Coolant splash and oily chips must stay out of the 110 V compartment behind the control panel of a milling-table power feed, where this seal lies between the panel and two die-cast housing halves that meet at y = −17. Measured from the direction knob's axis, y up, the panel's flange is 72 × 102.5 mm, centred at y = 10.75, the housing opening is 53 × 94 mm, centred at y = 10.5, and a tray 52 mm wide, from y = −18 to 52, passes through it. Above the tray the panel's back has a recess 63 mm wide, from y = 52.7 to 59.1. M3 screws at (±31, −35) and (±31, 39), threadlocked in holes that run through the housing wall, pull the panel down until a 2.4 × 3 mm foot, 3.2 mm outboard of each screw, meets the housing at a gap of 0.7 mm; the panel comes off for service, and 5,000 seals are needed a year.

The seal has to fill a fixed 0.7 mm gap and follow any small step where the two castings meet, so I use soft foam, 1 mm thick and squeezed by 30%. Closed-cell NBR doesn't soak up coolant and stands oil. It is die-cut from self-adhesive sheet, and the adhesive keeps it on the panel when that comes off.

The window is 52.6 mm wide, which clears the tray by 0.3 mm a side. That leaves a frame 9.2 mm wide at the sides, 4 mm at the top and 3.5 mm at the bottom. The recess in the panel's back lies over the inner 1.6 mm of the top strip, so only the outer 2.4 mm is squeezed there. That is the seal's narrowest place, still over three times the gap. At each screw a 3.2 mm slot runs out to the edge. It makes room for both the screw and the foot, which must touch metal to set the gap. Between the slot's end and the window 3.1 mm of foam remains, so the sealing line passes inside the screws without a break. Coolant can still reach the screws through the slots, and their holes lead on into the compartment, so the threadlocker has to seal the threads and must be renewed each time the panel has been off.

The model, in CadQuery:

```python
"""Panel gasket. Self-adhesive closed-cell foam, drawn free."""

import math
import cadquery as cq

PANEL_W = 72
PANEL_Y = (-40.5, 62)
TRAY_W = 52
GASKET_T = 1
PANEL_SCREWS = [(x, y) for y in (-35, 39) for x in (-31, 31)]
BOARD_W = 51
BOARD_Y = (-35.5, 56.5)
OPENING = (BOARD_W + 2.2, BOARD_Y[1] - BOARD_Y[0] + 2)  # in the housing; the circuit board behind the panel comes out through it

outline = (
    cq.Workplane("XY", origin=(0, sum(PANEL_Y) / 2, 0))
    .rect(PANEL_W - 1, PANEL_Y[1] - PANEL_Y[0] - 1)
    .extrude(GASKET_T)
    .edges("|Z")
    .fillet(1.5)
)

screw_slots = (
    cq.Workplane("XY")
    .pushPoints([(x + math.copysign(5, x), y) for x, y in PANEL_SCREWS])
    .slot2D(10 + 3.2, 3.2)
    .extrude(GASKET_T)
)

opening = (
    cq.Workplane("XY", origin=(0, sum(BOARD_Y) / 2, 0))
    .rect(TRAY_W + 0.6, OPENING[1])
    .extrude(GASKET_T)
    .edges("|Z")
    .fillet(2)
)

result = outline.cut(screw_slots).cut(opening)
```
